The tail cover of a multicopter is a thin plastic shell that stands on a deck. It must lift off for engine service, yet have no screws showing on its outside. Design the fixing point that joins shell and deck.

- Datum: the screw's axis where it meets the deck.
- An M3 screw comes up through the deck.
- The shell's inner face stands 11 mm from the axis at deck level and leans 3° toward the screw as it rises.
- A bought nut with a round flange, 11 mm across, sits over the screw and is glued down.
- Load: the shell weighs about 0.3 kg and lands at 2.5 g. Shared by four points, that is 2 N each; the screw's own pull is larger.
- 400 a year; no money for a mould.

With no screws through the shell, the fixing has to be glued to its inside. I make it a small angle: one leg lies on the deck under the nut, the other stands against the shell.

The standing leg follows the 3° lean, so the glue line stays even. At 18 × 16 mm it gives nearly 290 mm² of bond for a load of 2 N. It tapers to 2 mm at the top.

The foot is 2.5 mm thick, because the screw squeezes it between nut and deck. It has a 3.4 mm hole and reaches 7 mm past the axis, which supports the whole 11 mm flange. On the other side the flange clears the standing leg by more than 2 mm.

Sintered PA12 needs no mould, and many lugs fit in one build.

CAD program (FreeCAD, mm):

```python
"""Tail lug."""

import math
import FreeCAD as App
import Part
from FreeCAD import Vector

CLEAR = {2: 2.4, 2.5: 2.9, 3: 3.4, 4: 4.5, 5: 5.5}
LUG_T = 2.5
TAIL_DRAFT = 3
LUG_INSET = 11

draft = TAIL_DRAFT

# Bonded on a cover's wall, which lies toward +x; the origin is on the screw's axis, at deck level
top = LUG_INSET - 16 * math.tan(math.radians(draft))
width = 18
radius = 1  # in the corner between the foot and the upright

points = [
    (top - 2 - radius, LUG_T),
    (-7, LUG_T),
    (-7, 0),
    (LUG_INSET, 0),
    (top, 16),
    (top - 2, 16),
    (top - 2, LUG_T + radius),
]
corners = [Vector(x, -width / 2, z) for x, z in points]
bend = radius * (1 - math.sqrt(0.5))
arc = Part.Arc(corners[-1], Vector(top - 2 - bend, -width / 2, LUG_T + bend), corners[0])
profile = Part.Wire(Part.makePolygon(corners).Edges + [arc.toShape()])
lug = Part.Face(profile).extrude(Vector(0, width, 0))

hole = Part.makeCylinder(CLEAR[3] / 2, LUG_T + 2, Vector(0, 0, -1))
lug = lug.cut(hole)

result = lug
Part.show(result)
```
